- Sits between a small air piston and its rod, moving with them in a 6 mm bore. It backs a rubber bumper and keeps a ring magnet from leaving the piston if its bond fails.
- Below: the piston's 3.35 mm spigot. Round that lies the magnet, 5.5 mm outside and 3.5 mm inside, its face 0.2 mm lower. It works switches outside and must not be pressed.
- Through it: the rod's 2.18 mm pilot, 2.2 mm long. The pilot must reach at least 0.8 mm into a socket 1.2 mm deep without touching bottom.
- Above: the rod's shoulder, bearing out to 2.7 mm, and the bumper, 5 mm across, which presses with up to 100 N at rest.
- The M2 joint is tightened to 0.06 N m, about 150 N.
- Needed: 4,000 a year.

A steel washer would draw the magnet's field away from the switches, so this one is aluminium, 6061-T6. It is drilled and parted off from bright bar of its own 5 mm diameter, so the outside needs no cut. That diameter supports the whole bumper, overlaps the magnet, and leaves 0.5 mm all round for air in the bore.

The 2.3 mm hole clears the pilot, since centring is the socket's job. The rod's shoulder bears on a narrow ring, from 2.3 to 2.7 mm. With 150 N that is about 90 MPa, well inside what the alloy bears.

At 1.2 mm thick, it lets the pilot reach 1.0 mm into the socket with 0.2 mm to spare at the bottom. One rim is lightly chamfered.

The model, in build123d:

```python
"""Magnet washer."""

from build123d import *

EDGE_BREAK = 0.1
WASHER_OD, WASHER_ID, WASHER_T = 5, 2.3, 1.2
ON_BASE = (Align.CENTER, Align.CENTER, Align.MIN)

with BuildPart() as washer:
    Cylinder(WASHER_OD / 2, WASHER_T, align=ON_BASE)
    chamfer(washer.edges().sort_by(Axis.Z)[-1], EDGE_BREAK)
    Hole(WASHER_ID / 2)

result = washer.part
```
